The controller board of a warehouse cart lies flat below the load bay. If the bay ever leaks, drips must not land on it. The board needs a roof.

Taken from the middle of the board's upper face:

- The board is 100 mm across the cart and 120 mm along it.
- Four posts with M3 threads end 60 mm above the board, on a 90 × 110 mm pattern.
- Leads rise up to 45 mm straight out of their sockets, then leave on several sides.
- A relay 98 mm high stands 62.7 mm to one side.
- Nothing may reach further than 82 mm ahead, where the body is lifted off.
- The part carries only its own weight and a hand resting on it during service.
- Fitters take it off with a hand tool.

The yearly need is 200.

A flat sheet would let water creep along its underside to the board. I therefore turn all four edges down, so drops fall off outside it.

The roof is 112 × 132 mm, 6 mm beyond the board all round. It keeps almost 7 mm from the relay and ends 66 mm ahead of the middle, well inside the 82 mm. The edges make it 10 mm deep overall and end 51.5 mm above the board. Leads that rise 45 mm pass beneath them on any side without a cut-out.

It is 1.5 mm 5052-H32 aluminium, laser-cut and folded four times. The turned edges also stiffen the sheet against a hand. Each edge stops 5 mm short of the corner, so the folds do not collide and no corner needs welding. But the flat sheet is bare at these gaps, only 3 mm beyond the board's sides, and water can creep under it there. Before the roof is fitted, each corner therefore gets a bead of silicone sealant, 3 mm high, under the sheet from one turned edge to the next, so that drops fall from the bead, outside the board. The sealant is a neutral-cure one, which does not corrode metal. The program draws the folded sheet without the beads.

Four 3.4 mm holes on the 90 × 110 mm pattern take M3 screws from above. Water on the roof can seep under plain screw heads and run down the posts to the board. Each screw therefore has an M3 rubber-faced sealing washer under its head, rubber side down.

CAD program (CadQuery, mm):

```python
"""Board cover. Roof over the controller board, with a drip edge along each side, open at the corners, where beads of sealant go that aren't drawn; the leads leave under it. z = 0 is the sheet's underside, 60 mm above the board's upper face"""

import cadquery as cq

SIDES = (1, -1)  # +x, -x; the cart drives toward -y
PANEL = 1.5
CONTROLLER_HOLES = (90, 110)
COVER = (112, 132)
COVER_LIP = 10
CLEAR = {3: 3.4, 4: 4.5, 5: 5.5, 6: 6.6, 8: 9, 10: 10.5}


def wall(plane, s, edge, t, r, height):
    """The section of a wall folded from a flat on z = 0 to t, bent to an inside radius r. Its outer face is at edge on side s; it hangs to z = height."""
    start = edge - (r + t + 1)
    return (
        cq.Workplane(plane)
        .moveTo(s * start, t)
        .lineTo(s * (edge - t - r), t)
        .tangentArcPoint((s * edge, -r), relative=False)
        .lineTo(s * edge, height)
        .lineTo(s * (edge - t), height)
        .lineTo(s * (edge - t), -r)
        .tangentArcPoint((s * (edge - t - r), 0), relative=False)
        .lineTo(s * start, 0)
        .close()
    )


x, y, bend = COVER[0] / 2, COVER[1] / 2, 2 * PANEL
part = cq.Workplane("XY").box(2 * (x - bend), 2 * (y - bend), PANEL, centered=(True, True, False))
for s in SIDES:
    part = part.union(wall("XZ", s, x, PANEL, PANEL, PANEL - COVER_LIP).extrude(y - bend - 2, both=True))
    part = part.union(wall("YZ", s, y, PANEL, PANEL, PANEL - COVER_LIP).extrude(x - bend - 2, both=True))

result = (
    part.faces(">Z")
    .workplane(origin=(0, 0, 0))
    .rarray(*CONTROLLER_HOLES, 2, 2)
    .hole(CLEAR[3])  # for M3 screws with sealing washers
)
```
